Each corner of a welded turntable has a roller whose axle is held between two upright plates. Design the plate nearer the table's centre; 120 are needed a year. Take the axle as datum. The plate crosses the corner at 45 degrees between two tube walls, which are 297.6 mm apart at its roller side and widen toward the centre. The tubes reach from 19 below the axle to 11 above. Girders run along the tube walls and butt against the plate's other side, at one end or at both; the deepest reaches from 35 mm below the axle to 45 above. The track lies 40 mm below. The axle sits in an eccentric bush with a 19 mm spigot, whose centre is 1.5 mm beside the axle's when the roller is at mid-height. A roller carries up to 3 kN, half of it through this plate.

A flat plate does this job, laser-cut from 6 mm S235 and welded in with the frame.

It is 297.6 mm long with square ends. Because the walls widen toward the centre, each end touches at the roller side and leaves a corner, about 6 mm wide, at the other. Where no girder stands, the weld bead fills that corner. A girder's end covers it, so there the bead runs down the roller side instead, and is laid before the outer plate goes in. The lower edge is 35 mm under the axle, level with the deepest girder and 5 mm clear of the track. The upper edge is 13 mm over the axle, just above the tubes. The deepest girder stands 32 mm higher, and is welded to the plate only up to this edge.

The bush's hole is 19.3 mm and sits 1.5 mm to the side. Under a straight upper edge only 3 mm of metal would remain over it, so the plate rises there to 20 mm, which leaves 10. As a beam on its two ends, with 1,500 N in the middle, it sees about 50 MPa at the hole.

The part in FreeCAD (millimetres):

```python
"""Inner cheek. Reaches down to the underside of the deepest girder."""

import math
import FreeCAD as App
import Part
from FreeCAD import Vector

PLATE_T = 5
UNDERLAY_T = 6
PLATE_Z = UNDERLAY_T + PLATE_T
TRACK_R = 640
TRACK_T = 3
HALF = 600
FRAME_TUBE, FRAME_Z = (60, 30, 3), 35
FRAME_TOP = FRAME_Z + FRAME_TUBE[1]
FRAME_IN = HALF - FRAME_TUBE[0]
ROLLER_D = 80
ROLLER_HUB = 40
ROLLER_Z = PLATE_Z + TRACK_T + ROLLER_D / 2
AXLE_WASHER = (35, 13, 5)  # DIN 6340: one on each side of the hub spans the eccentric's hole, so that the axle's clamp goes through both cheeks
ROLLER_GAP = ROLLER_HUB + 2 * AXLE_WASHER[2] + 0.2  # between the welded cheeks; the axle draws them home
THROW = 1.5
ECCENTRIC_D = 19
GUARD_H = 16
GUARD_Z = FRAME_Z - GUARD_H
CHEEK_T, CHEEK_HUMP = 6, (16, 36, 20)  # half widths of the hump over the axle, and its height
WELL_GAP = 4


def mirrored(half):
    """An outline symmetric about its y axis, from its right half, counter-clockwise."""
    return [*half, *[(-x, y) for x, y in reversed(half) if x]]


CHEEK_IN = TRACK_R - ROLLER_GAP / 2 - CHEEK_T
radius = CHEEK_IN + CHEEK_T
bottom = GUARD_Z
top = FRAME_TOP + WELL_GAP / 2

half, low, high = FRAME_IN * math.sqrt(2) - radius, bottom - ROLLER_Z, top - ROLLER_Z
outline = mirrored([(half, low), (half, high), (CHEEK_HUMP[1], high), (CHEEK_HUMP[0], CHEEK_HUMP[2])])
points = [Vector(x, y, 0) for x, y in outline]
cheek = Part.Face(Part.makePolygon(points + points[:1])).extrude(Vector(0, 0, CHEEK_T))
hole = Part.makeCylinder(ECCENTRIC_D / 2 + 0.15, CHEEK_T + 2, Vector(THROW, 0, -1))

result = cheek.cut(hole)
Part.show(result)
```
